Three button-head screws clamp a glass-epoxy leaf spring to the metal above it in a prosthetic foot. Their heads must not sink into the laminate, so a part is needed between heads and leaf.

Datum: midway between the two M6 screws.

- M6 screws 9 mm to each side, heads 10.5 mm across, about 6.7 kN each.
- M8 screw 12 mm behind, head 14 mm across, about 11 kN.
- The leaf's face is flat there.
- A soft heel cushion surrounds the part and leaves 9.5 mm round each screw's centre.
- The screws' lengths allow up to 6 mm of thickness.
- The leaf pries on the screws with up to 7 kN at proof load.
- Wet with sweat and salt water, and hidden from view.
- One per foot, 1,000 feet a year.

Under the bare heads the laminate would see about 110 to 125 MPa, for example 11 kN on the 98 mm² under the M8's head. One plate under all three has about 620 mm² and brings the mean down to 25 kN / 620 mm² = 40 MPa.

The outline is a rounded triangle, 8.5 mm from each screw's centre. That is 1.5 mm beyond the M8's head and 1 mm inside the room that the cushion leaves. At 4.76 mm thick the plate is stiff enough not to dish under the heads, and the screws keep their thread.

It is flat, so it is laser-cut from 316 stainless sheet, which stands salt water, with no tool to pay for. The holes are 8.4 and 6.4 mm. Tumbling takes the burr off, so no edge bites the laminate.

The model, in CadQuery:

```python
"""Backing plate. Spreads the screws' load on the laminate. Its origin lies 18 ahead of the point midway between the M6 screws, on the face that takes the heads; y points to the rear and z to the leaf"""

import cadquery as cq

M6, M8 = 6, 8
CLEAR_D = {M6: 6.4, M8: 8.4}
REAR_SCREW_AT = 30  # M8, behind the origin
SIDE_SCREW_X, SIDE_SCREW_AT = 9, 18  # two M6, to each side of the origin and behind it
PLATE_T = 4.76  # does not dish under the screw heads
PLATE_MARGIN = 8.5  # its edge, from the middle of each screw
REAR_SCREW = (0, REAR_SCREW_AT)
SIDE_SCREWS = [(hand * SIDE_SCREW_X, SIDE_SCREW_AT) for hand in (-1, 1)]
SCREWS = [*SIDE_SCREWS, REAR_SCREW]

plate = (
    cq.Workplane("XY")
    .polyline(SCREWS)
    .close()
    .offset2D(PLATE_MARGIN, "arc")
    .extrude(PLATE_T)
)
rear_hole = cq.Workplane("XY").pushPoints([REAR_SCREW]).circle(CLEAR_D[M8] / 2).extrude(PLATE_T)
side_holes = cq.Workplane("XY").pushPoints(SIDE_SCREWS).circle(CLEAR_D[M6] / 2).extrude(PLATE_T)

result = plate.cut(rear_hole).cut(side_holes)
```
